Behind each ring pull on a period chest of drawers sits a decorative mount that keeps fingers and ring off the polished wood; 160 are needed a year, and 120 keyhole plates should match it. Measured outward from the wood, which is convex with a 2,280 mm radius, a spacer 8 mm across and 5 mm long stands under the mount's centre, an M4 post passes through both and clamps the mount with a 7 mm shoulder, and the hanging ring's wire passes 9.7 mm off the wood, reaching 48 mm below the post. The user pulls with up to 150 N, which goes through the post, and the mount is handled and polished.

The pull goes along the post to its nut behind the wood, and the spacer bears the nut's clamping, so the mount only has to look solid and keep its shape. It is pressed from 0.5 mm C260 brass, which is ductile enough for deep relief. With the keyhole plates, one die set makes 280 pieces a year, and only piercing and trimming differ.

The mount is 64 mm across at its foot. The centre rises to 5.5 mm, so the sheet lies on the 5 mm spacer and the nut cannot crush it. Round it runs a dish with a small bead, then a rim that peaks at about 8 mm after rounding, 1.7 mm short of the ring's wire. Bead and rim also stiffen the thin sheet. Eighteen shallow flutes decorate the middle.

The centre hole is 4.5 mm for the M4 post. On the curved wood the foot lifts only 32² / (2 × 2,280) = 0.2 mm at the sides.

CAD program (FreeCAD, mm):

```python
"""Rosette."""

import math
import FreeCAD as App
import Part
from FreeCAD import Vector

ROSE_R, RIM, BOSS_H, DISH_H, SHEET = 32, (28, 10), 5.5, 3.5, 0.5
SKIRT = 6  # how far the die runs on below the trimmed edge
FLOWER, DISH = [(5, BOSS_H), (15.5, DISH_H)], [(17.5, 5.2), (19.2, DISH_H), (24.5, DISH_H)]
ROSE_BLENDS = [3, 1.5, 1.5, 1.5, 2.5, 1.5]
PETALS, FLUTE_D, FLUTE_DEEP, FLUTE_RS = 18, 2.5, 0.6, (8.5, 13.5)
POST_HOLE = 4.5


def relief(under=0):
    """The solid beneath a mount's face, or beneath its back: flower, bead, dish and raised rim, the skirt run on."""
    (r0, z0), (r1, z1), (crest_r, crest_z) = *FLOWER, RIM
    hem = (ROSE_R + (ROSE_R - crest_r) * SKIRT / crest_z, -SKIRT)
    inner, outer = (
        Vector(r, 0, z0 + (z1 - z0) * (r - r0) / (r1 - r0) + FLUTE_D / 2 - FLUTE_DEEP) for r in FLUTE_RS
    )

    # round-ended flute, lying along the slope of the flower
    length, r = (outer - inner).Length, FLUTE_D / 2 + under
    k = r * math.sqrt(0.5)
    along = (outer - inner).normalize()
    up = Vector(-along.z, 0, along.x)
    tail, tail_mid, tail_top, nose_top, nose_mid, nose = (
        inner + along * x + up * y
        for x, y in [(-r, 0), (-k, k), (0, r), (length, r), (length + k, k), (length + r, 0)]
    )
    outline = Part.Wire([
        Part.Arc(tail, tail_mid, tail_top).toShape(),
        Part.LineSegment(tail_top, nose_top).toShape(),
        Part.Arc(nose_top, nose_mid, nose).toShape(),
        Part.LineSegment(nose, tail).toShape(),
    ])
    flute = Part.Face(outline).revolve(inner, along, 360)

    # the inner side starts short of the axis by the offset, which brings it back onto it
    points = [Vector(x, 0, z) for x, z in [(-under, BOSS_H), *FLOWER, *DISH, RIM, hem]]
    edges, last = [], points[0]
    for before, corner, after, blend in zip(points, points[1:], points[2:], ROSE_BLENDS):
        back, ahead = (before - corner).normalize(), (after - corner).normalize()
        half = back.getAngle(ahead) / 2
        reach = blend / math.tan(half)
        start, end = corner + back * reach, corner + ahead * reach
        middle = corner + (back + ahead).normalize() * (blend / math.sin(half) - blend)
        edges += [Part.LineSegment(last, start).toShape(), Part.Arc(start, middle, end).toShape()]
        last = end
    edges += Part.makePolygon([last, points[-1], Vector(-under, 0, -SKIRT), points[0]]).Edges
    profile = Part.Face(Part.Wire(edges))
    if under:
        profile = profile.makeOffset2D(-under)
    form = profile.revolve(Vector(0, 0, 0), Vector(0, 0, 1), 360)

    for i in range(PETALS):
        form = form.cut(flute.rotated(Vector(0, 0, 0), Vector(0, 0, 1), (i + 0.5) * 360 / PETALS))
    return form


def pressing():
    """Embossed sheet; one die serves these mounts and the keyhole plates."""
    return relief().cut(relief(SHEET))


# trimmed at the base plane and pierced for the post
trim = Part.makeCylinder(1.5 * ROSE_R, RIM[1]).cut(Part.makeCylinder(POST_HOLE / 2, RIM[1]))
rosette = pressing().common(trim).removeSplitter()

result = rosette
Part.show(result)
```
